Two lamps light the way for an underwater camera at depths where the sea presses with 30 bar, and each needs a housing that also sheds 15 W into the water. Measured forward from its back, the housing sits in a split clamp of 34 mm bore and 12 mm width, centred at 38 mm; this must also stop it from sliding. The clamp's axis is 23 mm above a plate. Inside goes an LED module 20 mm across and 11.5 mm long, glued for heat. In front of it is a glass disc, 24 x 8 mm, sealed by an O-ring of 2 mm cord round its rim; its outer face lies at 60 mm. A cap with an M34 x 1 thread, 9 mm long, keeps the glass in. The lead arrives at the back through an M10 x 1.5 socket with its own face seal. 100 a year.

Everything here is round and on one axis, so the body is turned from 6061-T6 bar, which carries heat well, and hard anodised.

The outside is 36 mm with a waist of 34 mm, 12.6 mm long. The 12 mm clamp drops into it, and the 1 mm shoulders take any push along the axis. Around the LED the waist still has 7 mm of wall, enough to pass the heat and to stand 30 bar easily.

The sea presses the glass on a ledge between 20.1 and 24.2 mm diameter. The glass then bends with about 1.24 × 3 × 10² / 8² = 6 MPa. The LED sits 0.5 mm behind the ledge, so the glass never loads it. The O-ring's groove is cut in the bore round the glass rim.

At the back, a 12 mm wall gives the socket a full thread and a flat face to seal on. A 16 mm bore between it and the LED holds the wires.

The part in FreeCAD (millimetres):

```python
"""Lamp body."""

import FreeCAD as App
import Part
from FreeCAD import Vector

SHEET = 12
GLAND_D = 10
TOOL_D = 36
WAIST_D, WAIST_L = 34, SHEET + 0.6  # the clamp grips the lamp in a waist, whose shoulders take the end loads
LAMP_X = 172
LAMP_CLAMP_X = 210
LAMP_L, LAMP_BACK, LAMP_BORE, LAMP_THREAD = 60, 12, 16, (34, 1, 9)
LED_D = 20
LED_L = 12
GLASS_D = 24
GLASS_T = 8


def turned(*profile):
    """Revolves a half section of (radius, z) points about z."""
    points = [Vector(x, 0, z) for x, z in profile]
    section = Part.Face(Part.makePolygon(points + points[:1]))
    return section.revolve(Vector(0, 0, 0), Vector(0, 0, 1), 360)


GLASS_Z = LAMP_L - GLASS_T
LAMP_SEAL_Z, LAMP_THREAD_Z = GLASS_Z + GLASS_T / 2, LAMP_L - LAMP_THREAD[2]


def waist(z):
    """Profile points of a clamp's seat about z."""
    return [(TOOL_D / 2, z - WAIST_L / 2), (WAIST_D / 2, z - WAIST_L / 2), (WAIST_D / 2, z + WAIST_L / 2), (TOOL_D / 2, z + WAIST_L / 2)]


r, thread, glass, led = TOOL_D / 2, LAMP_THREAD[0] / 2, GLASS_D / 2 + 0.1, LED_D / 2 + 0.05
body = turned((GLAND_D / 2, 0), (r - 4, 0), (r, 4), *waist(LAMP_CLAMP_X - LAMP_X),
              (r, LAMP_THREAD_Z - 3), (thread - 0.8, LAMP_THREAD_Z - 3), (thread - 0.8, LAMP_THREAD_Z), (thread, LAMP_THREAD_Z), (thread, LAMP_L - 0.7), (thread - 0.7, LAMP_L),
              (glass + 0.4, LAMP_L), (glass, LAMP_L - 0.8), (glass, LAMP_SEAL_Z + 1.35), (GLASS_D / 2 + 1.5, LAMP_SEAL_Z + 1.35), (GLASS_D / 2 + 1.5, LAMP_SEAL_Z - 1.35), (glass, LAMP_SEAL_Z - 1.35), (glass, GLASS_Z),
              (led, GLASS_Z), (led, GLASS_Z - LED_L), (LAMP_BORE / 2, GLASS_Z - LED_L), (LAMP_BORE / 2, LAMP_BACK), (GLAND_D / 2, LAMP_BACK))

result = body
Part.show(result)
```
